The far end of a long turning tube rests in a bearing on two leaning legs, and this cross piece carries the legs. It lies across two floor runners, each 100 mm wide, centred 700 mm either side of the machine's middle, with their tops 115 mm above the floor. The legs are 80 mm square. They stand 620 mm either side of the middle, start 195 mm above the floor and lean inward at 20°. With the tube full of bars, each leg brings 8 kN downward and 3 kN outward. The tube turns at up to 10 r/min. The machine stands indoors, and 40 a year are needed.

Runners and legs leave exactly 80 mm of height, so I use 80 mm square tube in S235. The open question is the wall. Each leg lands 80 mm inside its runner's centre, so the bending moment is 8 kN × 0.08 m = 0.64 kN m. A 4 mm wall gives about 28 cm³, hence some 23 MPa, and the outward push adds around 3 MPa of tension. That is low enough for a load that comes and goes with every batch of bars.

Being as wide as the legs, the tube takes their side walls directly above its own, so the load isn't left to bend the top face. The length is 1,500 mm, out to the runners' outer edges, which allows a seam across the full width of each runner. Two square saw cuts make the piece.

The model, in build123d:

```python
"""Tail sill. x runs along it from its end at 750 mm to one side of the machine's middle; y and z count from the sill's own axis, 155 mm above the floor."""

from build123d import *

X, Y, Z = Vector(1, 0, 0), Vector(0, 1, 0), Vector(0, 0, 1)
LOW = (Align.CENTER, Align.CENTER, Align.MIN)
VENT = 6
FOOT_T = 15
CROSS = 80
CROSS_WALL = 4
AXIS_Z = 1800
FRAME = 100
SEPARATOR_PITCH = 2800
ROD_OUT = 1000
RUNNER_X = 700
SILL_Z = FOOT_T + FRAME
TROUGH_D = 50
TROUGH_R = ROD_OUT - 15
TROUGH_Z = AXIS_Z
TROUGH_LEG = 50
POST_X, OUTER_X, TABLE_Z = TROUGH_R + (TROUGH_D + CROSS) / 2, 2480, TROUGH_Z + TROUGH_LEG


def on(origin, x, z):
    """The place whose x and z axes point these ways."""
    return Plane(origin, x_dir=x, z_dir=z).location


def facing(origin, z):
    return on(origin, Y if abs(z.X) > 0.99 else X - z * z.X, z)


def bores(d, depth, into, *points):
    """Holes drilled into the part being built, from these points."""
    with Locations(*[facing(p, into) for p in points]):
        Cylinder(d / 2, depth, align=LOW, mode=Mode.SUBTRACT)


RACK_BARS = {"Station sill": OUTER_X + POST_X, "Trough post": TABLE_Z - SILL_Z - CROSS, "Outer post": TABLE_Z - FOOT_T, "Loading arm": OUTER_X - POST_X - CROSS, "Top rail": SEPARATOR_PITCH - CROSS, "Tail sill": 2 * RUNNER_X + FRAME}
w = CROSS
h = CROSS
wall = CROSS_WALL
length = RACK_BARS["Tail sill"]
vent = False

with BuildPart() as part:
    with BuildSketch(Plane.YZ):
        RectangleRounded(w, h, 1.5 * wall)
        RectangleRounded(w - 2 * wall, h - 2 * wall, 0.5 * wall, mode=Mode.SUBTRACT)
    extrude(amount=length)
    if vent:
        bores(VENT, wall, Z, (length / 2, 0, -h / 2))

result = part.part
```
